- Lists which breaker feeds what. Staff read it on the inside of a panel door, and an electrician fills it in by pen and changes it now and then.
- Datum: the bottom outside edge of the clear sleeve that holds it.
- Sleeve: open at the top, 280 mm tall outside. The space inside is 130 mm wide and 1 mm thick, starts 10 mm up, and has 3 mm radii in its bottom corners.
- The card must slide in from above and come out again with bare fingers.
- Above the sleeve, the back of the door is free.
- Dry, indoors, no load.
- 3,000 a year.

It has to take a pen and be replaced cheaply, so it is plain card, 0.5 mm thick. That is stiff enough to push down a tall sleeve and fills only half of its 1 mm space.

The width is 127 mm, 1.5 mm less than the sleeve on each side, so it slides without catching. The height is 280 mm. Standing on the sleeve's floor, 10 mm up, it shows 10 mm above the open top, which is what fingers pull on.

All four corners are rounded to 3 mm to suit the sleeve's bottom corners, so the card can go in either way up. A steel-rule die cuts the outline in one stroke, and a plain rectangle with round corners is about the cheapest rule to bend.

The part in build123d (millimetres):

```python
"""Directory card. Its bottom edge is at y = 0, which is 10 mm above the sleeve's bottom outside edge."""

from build123d import *

SLEEVE_R = 3
CARD_W = 127
CARD_H = 280
CARD_T = 0.5


def span(size, middle=0):
    return middle - size / 2, middle + size / 2


def patch(xs, ys, radius=0):
    """A rectangle between two x and two y."""
    with BuildSketch() as sketch:
        with Locations((xs[0], ys[0])):
            Rectangle(xs[1] - xs[0], ys[1] - ys[0], align=Align.MIN)
        if radius:
            fillet(sketch.vertices(), radius)
    return sketch.sketch


with BuildPart() as card:
    extrude(patch(span(CARD_W), (0, CARD_H), SLEEVE_R), -CARD_T)

result = card.part
```
